One beam is wanted for five places across a wafer stepper's chamber, 200 pieces a year. Heights are measured from the beam's top, depths from its middle plane.
- Floor, two beams: they lie between steel frame members whose inner faces are 2150 apart. They share a steel floor plate of 136 kg and about 100 kg of wafer-handling equipment.
- Ceiling, one beam: same 2150 between rails. Two ceiling plates meet over it, each ending 1 from the middle plane, and load it with about 430 N. A blower on the vibration-isolated body stands 38 to one side and reaches to 15 below the beam's top; they must never touch.
- Roof, two beams: each stiffens a 2 mm steel roof sheet, 1183 deep, near its middle. The fascias' edges are 2200 apart. Air filters lie 87 below the sheet, and air must flow over them.
- Clean room, 23 °C; no bare steel.

Five places with nearly the same span call for one piece: square tube 50 x 50 x 3 of S235, sawn to 2150, welded in and powder-coated. Under the roof the same length ends 25 short of each fascia, which does its hold no harm, as the beam hangs on the sheet there. But no frame member covers its ends there, and powder hardly reaches into the bore, so open ends would leave bare steel open to the air. The four ends of the two roof beams are therefore shut with press-in plastic plugs for 50 x 50 x 3 tube, after coating and before the roof goes on; their heads, about 5 thick, leave 20 to each fascia.

The floor sets the strength. Each beam bears about half of 236 kg, 1160 N. Spread over the span and with ends free to turn, that gives 1160 x 2150 / 8 = 312 000 N mm. On a section modulus of 8160 mm³ this is 38 MPa, far below the 235 MPa at which the steel yields. The sag would be 3.5 mm; the welded ends and the floor plate reduce it.

The other places limit the size. At the ceiling, half the width is 25, so 13 remain to the blower. Under the roof, a height of 50 leaves 37 above the filters for the air.

The flat top carries the edges of both ceiling plates. The beam has no holes, because everything on it is welded or simply lies there.

The part in CadQuery (millimetres):

```python
"""Cross beam."""

import cadquery as cq

SIDE = 1150
SKIN = 25
POST = 50
WALL = 3
FRAME_SIDE = SIDE - SKIN
INNER_SIDE = FRAME_SIDE - POST


def box_tube(length, side, wall):
    """A square tube along x, rounded outside and sharp inside."""
    bore = cq.Workplane("XY").box(length, side - 2 * wall, side - 2 * wall)
    return cq.Workplane("XY").box(length, side, side).edges("|X").fillet(wall).cut(bore)


def make_cross_beam():
    # Two carry the feeder's floor, one the ceiling, and one halves the span of each roof sheet.
    # Under the roof, press-in plugs shut the ends after coating; they are left out
    return box_tube(2 * INNER_SIDE, POST, WALL).translate((0, 0, -POST / 2))


result = make_cross_beam()
```
